- Seat for a ball check valve in a hand-worked dosing pump. The ball has no spring and closes by its own weight, so the seat must seal under almost no force.
- Ball: 5 mm, borosilicate glass, directly above the seat in an upright chamber 6.5 mm across.
- Valve block: PTFE, with a 6.0 mm hole 4 mm deep below the chamber. The hole's floor is a ledge round a passage of 4 mm in one position and 5 mm in the other.
- The seat must stay put in the flow, yet come out upward for cleaning.
- Pressure: up to 0.2 MPa above the closed ball, when someone pushes against a shut outlet.
- Liquids: water, ethanol and acids up to 1.8 g/mL. No metal may touch them. Steam at 121 °C.
- Two per pump, so 10,000 a year.

With only the ball's weight to close it, the valve depends on a hard, true sealing line. Borosilicate glass keeps its ground surface and resists the acids, so the ring is pressed in glass, then ground outside and on the cone.

- **Cone, 60° included:** a 5 mm ball touches it on a circle of 5 × cos 30° = 4.33 mm. The cone runs from 3 to 4.8 mm, so the contact stays clear of both edges.
- **Closing load:** 0.2 MPa on that circle, 14.7 mm², is 2.9 N, which is light for glass.
- **Outside, 6.1 mm:** 0.1 mm over the hole, so the softer PTFE gives and grips the ring. The lowest 1 mm is tapered to start it straight.
- **Height, 4 mm:** the top lies level with the chamber's floor.
- **Bore, 3 mm:** it carries the flow and lets a hook reach through to draw the seat out.

The part in FreeCAD (millimetres):

```python
"""Valve seat."""

from math import radians, tan
import FreeCAD as App
import Part
from FreeCAD import Vector

PRESS = 0.1
SEAT_D = 6
SEAT_H = 4
SEAT_BORE = 3
SEAT_MOUTH = 4.8
SEAT_ANGLE = 30


def outline(*corners):
    """A face through corners (u, v) on the XZ plane."""
    points = [Vector(u, 0, v) for u, v in corners]
    return Part.Face(Part.makePolygon(points + points[:1]))


SEAT = [(SEAT_BORE / 2, 0), (SEAT_D / 2 - 0.15, 0), ((SEAT_D + PRESS) / 2, 1), ((SEAT_D + PRESS) / 2, SEAT_H), (SEAT_MOUTH / 2, SEAT_H), (SEAT_BORE / 2, SEAT_H - (SEAT_MOUTH - SEAT_BORE) / 2 / tan(radians(SEAT_ANGLE)))]

result = outline(*SEAT).revolve(Vector(0, 0, 0), Vector(0, 0, 1), 360)
Part.show(result)
```
